Under each motor of a toy quadcopter, a glowing ring shows the pilot where the rotors are. Datum: motor axis, heights from the ground.

- Pod below: rim at z 56.5, 21.6 mm outside and 19.5 mm inside.
- Lamp board in the pod: 19.2 mm outside, 13.1 mm inside, top face z 56.4. Its lamps sit between the quarter points and its wires at 0°. Nothing else holds it down.
- Motor base above: 15 mm across, underside z 58.9, screwed down on three 3.8 mm posts on a 9 mm circle.
- Spinning motor bell: 18.5 mm across, lower edge z 59.7, up to 14,500 rpm. It must never touch.
- Light has to leave sideways all round.
- Dry outdoor use. 400,000 a year, so no screws or glue of its own.

The motor's screws are there anyway, so the ring is trapped under the motor base. Polycarbonate passes the light and takes the clamping; it is injection moulded, parted at its widest edge.

An inner shelf, 1 mm thick, has its top at z 58.9 and starts at a radius of 6.5 mm. It clears the motor posts by 0.1 mm and lies under the outer 1 mm of the base. The outer rim stands on the pod at z 56.5.

The rim is 22.6 mm across, slightly wider than the pod, and curves in toward z 59.5. That outer band is what glows. It ends 0.2 mm below the bell and 0.4 mm outside it.

Three pegs, 1.3 mm across, reach down to z 56.4 at 90°, 180° and 270° and hold the board in place. The 0° position stays free for the wires.

The model, in FreeCAD:

```python
"""Light ring."""

import math
import FreeCAD as App
import Part
from FreeCAD import Vector

WALL = 1
PIN_DRAFT = 0.6  # degrees, on the pegs
POD_TOP = 56.5
POD_FLOOR = 55.6
RING_D, RING_TOP, RING_BOARD = 22.6, 59.5, (19.2, 13.1, 0.8)
MOTOR_Z = 58.9
MOTOR_PCD = 9
MOTOR_POST = 3.8
BELL_D = 18.5


def tan(degrees):
    return math.tan(math.radians(degrees))


def polar(r, degrees):
    return (r * math.cos(math.radians(degrees)), r * math.sin(math.radians(degrees)))


def boss(x, y, root, tip, d):
    """A drafted boss, d across at its tip."""
    height = abs(root - tip)
    return Part.makeCone(d / 2, d / 2 + height * tan(PIN_DRAFT), height, Vector(x, y, tip), Vector(0, 0, root - tip))


r, bell, hole = RING_D / 2, BELL_D / 2 + 0.4, MOTOR_PCD / 2 + MOTOR_POST / 2 + 0.1
points = [
    Vector(x, 0, z)
    for x, z in (
        (r - 0.9, RING_TOP),
        (bell, RING_TOP),
        (bell - 0.1, MOTOR_Z),
        (hole, MOTOR_Z),
        (hole, MOTOR_Z - WALL),
        (r - 1.5, MOTOR_Z - WALL),
        (r - 1.3, POD_TOP),
        (r, POD_TOP),
    )
]
arc = Part.Arc(points[-1], Vector(r - 0.25, 0, (POD_TOP + RING_TOP) / 2 + 0.1), points[0])
profile = Part.Wire(Part.makePolygon(points).Edges + [arc.toShape()])
ring = Part.Face(profile).revolve(Vector(0, 0, 0), Vector(0, 0, 1), 360)

# pegs that hold the ring board down
pegs = [boss(*polar(sum(RING_BOARD[:2]) / 4, angle), MOTOR_Z - 0.5, POD_FLOOR + RING_BOARD[2], 1.3) for angle in (90, 180, 270)]

result = ring.fuse(pegs).removeSplitter()
Part.show(result)
```
